I need a carrier for a small gearmotor that drives a lead screw by toothed belt. It sits on a 6 mm deck and must let us tension the belt.

Datum is the screw's axis on the deck, x forward. The motor's shaft stands 100 mm away at 24 degrees, so at x = 91.4, y = 40.7. Its base is 76 × 56 mm and 4 mm thick, with four 4.5 mm holes at ±33 and ±20 from the shaft, reached only from above. The deck has M5 threads at (41, −6) and (41, 28).

Keep clear of the screw's housing, 56 mm across on the datum, of a terminal strip from x = 23 to 37 beyond y = 42, and of a block beyond y = 71. The belt pulls about 28 N when driving, plus its tension. Dry, under a cover; 80 a year.

The motor's feet can only be screwed from above, and nothing may stick out below, because the carrier slides on the deck. So the plate itself holds the threads: four M4 holes in 6 mm aluminium. An M4 × 10 screw through foot and washer enters 5.2 mm and stops short of the deck.

Two slots over the deck's M5 threads, 6 mm wide and 10 mm long, give 5 mm of travel along x. The belt runs at 24 degrees to that, so its centre distance changes by 5 × cos 24° = 4.6 mm, which is for tension only; the belt goes on together with a pulley.

Towards the screw, the outline is what the neighbours leave. Its near edge at x = 31 is 3 mm from the housing, so it stays clear by 0.5 mm when slid the full 2.5 mm inwards. A step at y = 38 passes the terminal strip, and the far edge at y = 68 carries the outer feet, 3 mm short of the block.

It is laser-cut from 6061-T6 and tapped in a jig, with 4 mm corners.

The part in build123d (millimetres):

```python
"""Motor slide."""

import math
from typing import NamedTuple
from build123d import *

DOWN = (0, 0, -1)
SIDES = (-1, 1)
CORE = {3: 2.5, 4: 3.3, 5: 4.2, 6: 5, 8: 6.8}  # tap drills
LIFT_CENTRES = 100
LIFT_ANGLE = 24
LIFT_MOTOR_AT = (LIFT_CENTRES * math.cos(math.radians(LIFT_ANGLE)), LIFT_CENTRES * math.sin(math.radians(LIFT_ANGLE)))
LIFT_FEET = [(a * 33, b * 20) for a in SIDES for b in SIDES]
SLIDE_T, SLIDE_TRAVEL, SLIDE_SCREWS = 6, 4, [(41, -6), (41, 28)]
SLIDE_OUTLINE = [(31, -16), (62, -16), (130, 12), (130, 68), (53, 68), (53, 38), (31, 38)]


class Bore(NamedTuple):
    """A drilled hole: its mouth, its direction, the drill and the depth at full diameter, and what follows the drill."""
    at: tuple
    along: tuple
    d: float
    depth: float
    through: bool = True
    tap: float = 0
    tap_depth: float = 0
    pitch: float = 0
    sink: float = 0
    ream: float = 0
    flat: bool = False


def tapped_through(at, along, size, depth):
    return Bore(at, along, CORE[size], depth, tap=size, tap_depth=depth)


def holes(bores):
    """The room that drills, taps, reamers and countersinks leave."""
    rooms = []
    for b in bores:
        wide, end = b.tap or b.ream or b.d, b.depth + 0.5 * b.through
        step = end if b.through else b.tap_depth or (end - 1 if b.ream else end)
        wall = [(b.sink, -0.5), (b.sink, 0), (wide, (b.sink - wide) / 2)] if b.sink else [(wide, -0.5)]
        wall += [(wide, step)] + ([(b.d, step), (b.d, end)] if step < end else [])
        tip = end if b.through or b.flat else end + 0.3 * b.d
        outline = Wire.make_polygon([(0, 0, -0.5), *((d / 2, 0, z) for d, z in wall), (0, 0, tip)])
        rooms.append(facing(b.at, b.along) * Solid.revolve(Face(outline), 360, Axis.Z))
    return rooms


def facing(at, way):
    return Plane(tuple(at), z_dir=tuple(way)).location


def around(centre, offsets):
    return [(centre[0] + x, centre[1] + y) for x, y in offsets]


SLIDE_BORES = [tapped_through((*at, SLIDE_T), DOWN, 4, SLIDE_T) for at in around(LIFT_MOTOR_AT, LIFT_FEET)]

with BuildPart() as part:
    with BuildSketch() as sketch:
        Polygon(*SLIDE_OUTLINE, align=None)
        fillet(sketch.vertices(), 4)
        with Locations(*SLIDE_SCREWS):
            SlotCenterToCenter(SLIDE_TRAVEL, 6, mode=Mode.SUBTRACT)
    extrude(amount=SLIDE_T)
    add(holes(SLIDE_BORES), mode=Mode.SUBTRACT)

result = part.part
```
